Ballast above the rear deck of a counterbalanced stacker: two identical pieces stacked on each side of the drive. Datum: the steering axis at the deck's top, x aft, y to one side.

- Supply at least 43 kg per piece.
- Fit two M16 studs at (−80, 330) and (90, 330), which clamp the stack to the deck.
- Stay outside the drive's mounting, whose edge is at y = 225, and aft of the electrical panel at x = −145.
- Stay inside the side plate at y = 392 and a curved cover whose inside passes (83, 382), (171, 333) and (207, 225).
- Two pieces share 320 mm of height.
- One uppermost piece carries a 1 kg controller on a rail with M4 screws at (−75, 255) and (105, 255).
- The same piece must serve both sides. 800 a year.

Weight in a tight corner asks for solid steel. A flame-cut S235 block needs no pattern, and a rough edge does no harm under a cover.

Each block is 150 mm thick, so two take 300 of the 320 mm. In plan it is 310 × 143 mm, starting at y = 229, 4 mm clear of the drive's mounting. A square rear corner would strike the curved cover, so it is cut off from (185, 295) to (105, 372) and its ends are rounded to 30 mm. About 41,000 mm² × 150 mm × 7.85 g/cm³ gives 48 kg.

The stud holes are 17.5 mm and run right through, so the block can be turned over for the other side. Two blind M4 threads, 8 mm deep, take the controller's rail. Every block has them, which keeps one part number.

The part in build123d (millimetres):

```python
"""Upper ballast, as it lies on the +y side. x runs aft from the front axle, 1080 ahead of the steering axis; z runs up from the block's underside."""

import math
from functools import cache
from build123d import *

UP = (0, 0, 1)
DOWN = (0, 0, -1)
CUT = Mode.SUBTRACT
PITCH = {3: 0.5, 4: 0.7, 5: 0.8, 6: 1, 8: 1.25, 10: 1.5, 12: 1.75, 16: 2}
CLEAR = {3: 3.4, 4: 4.5, 5: 5.5, 6: 6.6, 8: 9, 10: 11, 12: 13.5, 16: 17.5}


def tan(degrees):
    return math.tan(math.radians(degrees))


def grid(xs, ys):
    return [(x, y) for x in xs for y in ys]


def on(origin, z=UP, x=None):
    return Location(Plane(origin, x_dir=x, z_dir=z))


def outline(points, plane=Plane.XY):
    """A closed outline through (x, y) or (x, y, corner radius)."""
    area = sum(a[0] * b[1] - a[1] * b[0] for a, b in zip(points, [*points[1:], points[0]]))
    with BuildSketch(plane) as sketch:
        Polygon(*[p[:2] for p in (points if area > 0 else points[::-1])], align=None)
        for x, y, radius in [p for p in points if len(p) > 2]:
            fillet(sketch.vertices().sort_by_distance((x, y, 0))[0], radius)
    return sketch.sketch


def rod(d, starts, way, length, mode=Mode.ADD):
    with Locations(*[on(start, way) for start in starts]):
        Cylinder(d / 2, length, align=(Align.CENTER, Align.CENTER, Align.MIN), mode=mode)


def post(d, z0, z1, places=((0, 0),), mode=Mode.ADD):
    rod(d, [(x, y, z0) for x, y in places], UP, z1 - z0, mode)


def holes(d, places, z0=-1, z1=250):
    post(d, z0, z1, places, CUT)


def blind(d, starts, way, depth):
    """Drilled holes with the drill's point."""
    rod(d, starts, way, depth, CUT)
    with Locations(*[on(Vector(start) + Vector(way) * depth, way) for start in starts]):
        Cone(d / 2, 0, d / 2 / tan(59), align=(Align.CENTER, Align.CENTER, Align.MIN), mode=CUT)


def tapped(d, starts, way, depth):
    """Blind threads, drilled three pitches deeper."""
    blind(round(d - PITCH[d] + 0.01, 1), starts, way, depth + 3 * PITCH[d])
    rod(d, starts, way, depth, CUT)


BLOCK_BOLT_X, BLOCK_BOLT_Y = (1000, 1170), 330
UPPER_T = 150
BLOCK_BOLTS = grid(BLOCK_BOLT_X, (BLOCK_BOLT_Y,))
DIN_SCREWS = grid((0,), (-90, 90))
BALLAST_RAIL = (1095, 255)


@cache
def make_upper_ballast():  # its rear corner is cut to clear the curved cover; the blocks on the -y side are turned over
    with BuildPart() as part:
        extrude(outline([(955, 229, 10), (1265, 229, 10), (1265, 295, 30), (1185, 372, 30), (955, 372, 10)]), UPPER_T)
        holes(CLEAR[16], BLOCK_BOLTS)
        tapped(4, [(BALLAST_RAIL[0] + x, BALLAST_RAIL[1], UPPER_T) for _, x in DIN_SCREWS], DOWN, 8)
    return part.part


result = make_upper_ballast()
```
